Four of these a year carry the driven wheels of a small field robot. All distances run outward from the gearhead's mounting face. The gearhead's 8 mm shaft ends at 14 mm; around it a floating plastic disc offers a slot 6 mm wide, from 10.5 to 14.5 mm, in a 26 mm bore. Two bearings of 12 mm bore, a spacer between them, sit at 20 to 26 and 32 to 38 mm, with inner rings 15.8 mm across and a circlip from 18.8 mm that leaves 17.8 mm free. The hub, 12 mm in bore, runs from 38 to 61.5 mm and takes a 4 mm cross pin at 56.5 mm; a 3 mm washer and an M8 lock nut 9.2 mm high clamp it. The axle passes 3.9 N m in both directions, and the tyre adds 66 N radially at 40 mm and 40 N sideways at a radius of 95 mm, in wet soil.

The worst bending is at the outer bearing: 40 x 0.095 + 66 x 0.005 = 4.1 N m, or 24 MPa in a 12 mm shaft. Strength is therefore easy, and I choose stainless 303 because it turns well and stands wet soil.

The inner end is a 22 mm head with a tongue 5.9 mm wide and 4 mm high, which slides in the disc's slot. A 9 mm hole in the head makes room for the gearhead's shaft. Behind it a 15.5 mm collar passes the circlip and bears on the inner ring without touching the seal.

The journal is 12 h7 and ends at 60.5 mm, 1 mm short of the hub's end, so the nut clamps hub and bearings and not the shaft's shoulder. At 5 N m the nut pulls about 3 kN, which is 100 MPa in the 6.2 mm thread relief. The thread runs on to 75 mm, past the end of the nut.

Turning makes all the round faces; the tongue is milled, and the pin's hole is drilled in a jig and reamed to 4 H7 for a pressed-in m6 pin, since a hole left as drilled comes out too wide to hold it.

The part in build123d (millimetres):

```python
"""Stub axle. The tongue on its head lies in the coupling's slot. The end nut, at 5 N m, clamps hub and inner rings against its collar."""

import math
from build123d import *

LEAD_IN = 0.5
COUPLING_PLAY = 0.1
COUPLING_SLOT_W = 6
TONGUE_H, HEAD_D, HEAD_AT, HEAD_T, HEAD_HOLE, COLLAR_D = 4, 22, 15, 2, 9, 15.5
BEARING_BORE = 12
BEARING_W = 6
INNER_BEARING_AT = 20
SPACER_L = 6
OUTER_BEARING_AT = INNER_BEARING_AT + BEARING_W + SPACER_L
SHOULDER_AT = OUTER_BEARING_AT + BEARING_W
HUB_NOSE_L = 6.5
HUB_T = 8
HUB_PILOT_L = 9
HUB_L = HUB_NOSE_L + HUB_T + HUB_PILOT_L
NUT_SEAT_AT = SHOULDER_AT + HUB_L
PIN_D = 4
PIN_AT = NUT_SEAT_AT - 5
JOURNAL_END, AXLE_END, AXLE_THREAD, THREAD_RELIEF_D, THREAD_RELIEF_W = NUT_SEAT_AT - 1, NUT_SEAT_AT + 13.5, 8, 6.2, 2.5


def half_section(*points):
    """(radius, height) points, to be revolved about Z."""
    with BuildSketch(Plane.XZ) as section:
        Polygon(*points, align=None)
    return section.sketch


def circles(plane, d, points):
    with BuildSketch(plane) as pattern:
        with Locations(*points):
            Circle(d / 2)
    return pattern.sketch


DOWN = (Align.CENTER, Align.CENTER, Align.MAX)

journal, thread, relief, tip, back = BEARING_BORE / 2, AXLE_THREAD / 2, THREAD_RELIEF_D / 2, HEAD_AT - TONGUE_H, HEAD_AT + HEAD_T
with BuildPart() as axle:
    revolve(half_section((HEAD_HOLE / 2, tip), (HEAD_D / 2, tip), (HEAD_D / 2, back), (COLLAR_D / 2, back), (COLLAR_D / 2, INNER_BEARING_AT), (journal, INNER_BEARING_AT),
                         (journal, JOURNAL_END - LEAD_IN), (journal - LEAD_IN, JOURNAL_END), (relief, JOURNAL_END), (relief, JOURNAL_END + THREAD_RELIEF_W),
                         (thread, JOURNAL_END + THREAD_RELIEF_W), (thread, AXLE_END - 1), (thread - 1, AXLE_END), (0, AXLE_END),
                         (0, HEAD_AT + HEAD_HOLE / 2 / math.tan(math.radians(70))), (HEAD_HOLE / 2, HEAD_AT)), Axis.Z)
    with Locations((0, 0, HEAD_AT)), GridLocations(0, HEAD_D + COUPLING_SLOT_W - COUPLING_PLAY, 1, 2):
        Box(HEAD_D, HEAD_D, TONGUE_H, align=DOWN, mode=Mode.SUBTRACT)
    extrude(circles(Plane.XZ, PIN_D, [(0, PIN_AT)]), COLLAR_D, both=True, mode=Mode.SUBTRACT)

result = axle.part
```
